A relay's indicator lamp is fed from the ends of its coil, through a 10 kilohm resistor. This piece joins one thin coil wire to the resistor's lead, on the right edge of the coil former's lower flange. Take that edge and the middle of the mounting slot as datum.

The slot is 5.36 mm long, 0.4 mm high and 0.9 mm deep. Beyond 3.5 mm toward the relay's front, the flange is cut back by 0.9 mm. The resistor's lead, 0.5 mm in diameter, comes from the front, parallel to the edge, 1.16 mm out and 0.95 mm up, and ends 1.7 mm in front of the datum. It is pushed in endwise, then soldered, and must not touch the winding. The coil wire is 0.067 mm thick and arrives from the socket side, about 2.7 mm up.

The case wall is 2.1 mm out. Until the coil is wound, nothing may stand up. It carries 2 mA, and 2,000,000 are needed yearly.

With 2 mA to carry, the part is really a holder for two soldered joints. I stamp it from 0.4 mm half-hard copper, press it flat into the slot on small barbs, and fold it up after winding.

For the wire there is a post 0.6 mm wide and 3.9 mm high, standing 1.45 mm out. For the resistor there is a lug 1.9 mm wide, curled inward over the lead. It stops the lead from moving outward or up, but does not grip it: the lead can still drop 0.5 mm, move 0.3 mm inward or slide back out. So a jig must steady the component until the solder has set. The lug's tip flares away again.

A third finger, 0.9 mm wide, folds up at the front where the flange is cut back, and returns over the flange 1.5 mm up. This heel stands between lead and winding, so a badly formed lead meets copper of its own circuit before it meets fine enamelled wire.

The lug's outside is 1.8 mm from the flange, which leaves 0.3 mm to the case.

The model, in OpenSCAD:

```openscad
// Right lamp tag.

$fn = 96;

TOOTH = 0.12;
TAG_T = 0.4;
TAG_R = 0.4;
TANG_W = 5.2;
TANG_L = 0.9;
FOLD = 0.6;
WRAP_X = 1.45;
WRAP_W = 0.6;
LAMP_POST = -0.5;
CURL_X = 1.6;
CURL_Y = -3.6;
CURL_W = 1.9;
HEEL_W = 0.9;
CORNER_R = 0.2;
POST_PATH = [[FOLD, 0], [1.05, 0], [WRAP_X, 1.1], [WRAP_X, 3.9]];
CURL_PATH = [[FOLD, 0], [CURL_X, 0], [CURL_X, 1.2], [0.75, 1.9], [1.15, 3]];
HEEL_PATH = [[CURL_Y, 0], [CURL_Y - 0.65, 0], [CURL_Y - 0.65, 1.5], [CURL_Y + 0.6, 1.5]];
eps = 0.01;

function ahead(a) = [cos(a), sin(a)];
function left(a) = [-sin(a), cos(a)];

// Direction of the path's leg from corner i
function heading(path, i) = atan2(path[i + 1].y - path[i].y, path[i + 1].x - path[i].x);

// Points of a bend at corner i, d to the left of the middle line
function bend(path, i, d, steps = 24) =
    let (r = TAG_R + TAG_T / 2,
         a = heading(path, i - 1),
         turn = heading(path, i) - a,
         s = sign(turn),
         centre = path[i] - r * tan(abs(turn) / 2) * ahead(a) + s * r * left(a))
    [for (k = [0:steps]) centre + (d - s * r) * left(a + turn * k / steps)];

// One skin of a folded finger, d to the left of the middle line
function skin(path, d) =
    let (last = len(path) - 1)
    [path[0] + d * left(heading(path, 0)),
     for (i = [1:last - 1]) each bend(path, i, d),
     path[last] + d * left(heading(path, last - 1))];

function backwards(points) = [for (i = [len(points) - 1:-1:0]) points[i]];

// What stays flat of a tag: tang, and the roots of its fingers.
module tag_foot() {
    linear_extrude(TAG_T, center = true) {
        hull() {
            for (p = [[CORNER_R - TANG_L, CORNER_R - TANG_W / 2],
                      [CORNER_R - TANG_L, TANG_W / 2 - CORNER_R],
                      [FOLD - CORNER_R, TANG_W / 2 - CORNER_R]])
                translate(p) circle(CORNER_R);
            translate([0, -TANG_W / 2]) square([FOLD, 1]);
        }
        // its barbs cut into the bobbin
        for (side = [0, 1])
            mirror([0, side])
                polygon([[-0.15, TANG_W / 2 - 0.2], [-0.15, TANG_W / 2],
                         [-0.2, TANG_W / 2 + TOOTH],
                         [-0.55, TANG_W / 2], [-0.55, TANG_W / 2 - 0.2]]);
        // roots of the post's finger, the lug and the heel
        translate([0, LAMP_POST - WRAP_W / 2]) square([FOLD + eps, WRAP_W]);
        translate([0, CURL_Y]) square([FOLD + eps, CURL_W]);
        translate([0, CURL_Y - eps]) square([FOLD, CURL_W]);
    }
}

// Cuts the corners off a finger's tip, which points along x.
module tip_corners(width) {
    rotate([90, 0, 0])
        linear_extrude(TAG_T + 2 * eps, center = true)
            difference() {
                translate([-CORNER_R, -width / 2 - eps])
                    square([CORNER_R + eps, width + 2 * eps]);
                hull()
                    for (s = [-1, 1])
                        translate([-CORNER_R, s * (width / 2 - CORNER_R)]) circle(CORNER_R);
            }
}

// A finger of a tag, folded along its path.
module folded(width, path) {
    last = len(path) - 1;
    difference() {
        linear_extrude(width, center = true)
            polygon(concat(skin(path, TAG_T / 2), backwards(skin(path, -TAG_T / 2))));
        translate([path[last].x, path[last].y, 0])
            rotate([0, 0, heading(path, last - 1)])
                tip_corners(width);
    }
}

// Stands a finger up at y.
module across(y) {
    translate([0, y, 0]) rotate([90, 0, 0]) children();
}

union() {
    tag_foot();
    across(LAMP_POST) folded(WRAP_W, POST_PATH);
    // the lug is folded over the resistor's lead, and its tip flares
    across(CURL_Y + CURL_W / 2) folded(CURL_W, CURL_PATH);
    // the heel keeps the lead off the winding
    translate([FOLD - HEEL_W / 2, 0, 0])
        rotate([90, 0, 90])
            folded(HEEL_W, HEEL_PATH);
}
```
